We need the plate that closes the top of a robot's welded pedestal and carries the robot. Take the centre of the column as datum.

- Below: a square steel column, 320 mm outside with 8 mm walls, to which the plate is welded. Once welded, nobody can reach inside.
- Above: four cast feet, 26 mm thick, each with an M16 bolt and a 3 mm washer, on a 240 mm square. The feet reach 156 mm from the centre lines and need a flat seat.
- The feet have reamed 8 mm holes at (±98, ±120). A robot that is lifted off must return to its place.

In a crash on its stops, the arm tips the plate with up to 9,400 N m, in any direction, or twists it with 4,400 N m. It stands in a dusty welding shop. We build 300 a year.

The bolts must hold in the plate itself, because no nut can be held inside the column. So it is S235, which welds well, 24 mm thick and tapped M16 right through. A 50 mm bolt then has 21 mm of thread.

Tipped over a corner, one bolt pulls with 9,400 / 0.34 = 28 kN. It sits 36 mm from the middle of the column's wall. On a strip 72 mm wide that gives 28,000 × 36 / 6,912 = 146 MPa, below the 225 at which S235 of this thickness yields.

The outline is 370 mm square, which leaves 25 mm outside the column for the weld and holds the feet completely. Its corners are cut off by 22 mm. It is cut by laser, drilled and tapped. Welding pulls it out of flat, so the top is faced afterwards, and the two 8 mm dowel holes are reamed then, at (−98, −120) and (98, 120). Two pins across a corner are enough to fix the position. Four blind 12 mm holes lie near the corners.

The model, in CadQuery:

```python
"""Top plate."""

import cadquery as cq

EDGE = 0.5
DOWEL_D = 8
DOWEL_HOLE = 11
TOP_W, TOP_T, TOP_CORNER, TOP_SPARE_PITCH = 370, 24, 22, 318
FOOT_PITCH = 240
DOWEL_PITCH = 196

FOOT_DOWELS = [(-DOWEL_PITCH / 2, -FOOT_PITCH / 2), (DOWEL_PITCH / 2, FOOT_PITCH / 2)]

plate = (
    cq.Workplane("XY")
    .box(TOP_W, TOP_W, TOP_T, centered=(True, True, False))
    .edges("|Z")
    .chamfer(TOP_CORNER)
    .edges("#Z")
    .chamfer(EDGE)
)

# Robot's feet
plate = plate.faces(">Z").workplane(origin=(0, 0, TOP_T)).rarray(FOOT_PITCH, FOOT_PITCH, 2, 2).hole(16)

# Spare holes
plate = plate.faces(">Z").workplane(origin=(0, 0, TOP_T)).rarray(TOP_SPARE_PITCH, TOP_SPARE_PITCH, 2, 2).hole(12, 16)

# Foot dowels
plate = plate.faces(">Z").workplane(origin=(0, 0, TOP_T)).pushPoints(FOOT_DOWELS).hole(DOWEL_D, DOWEL_HOLE)

result = plate
```
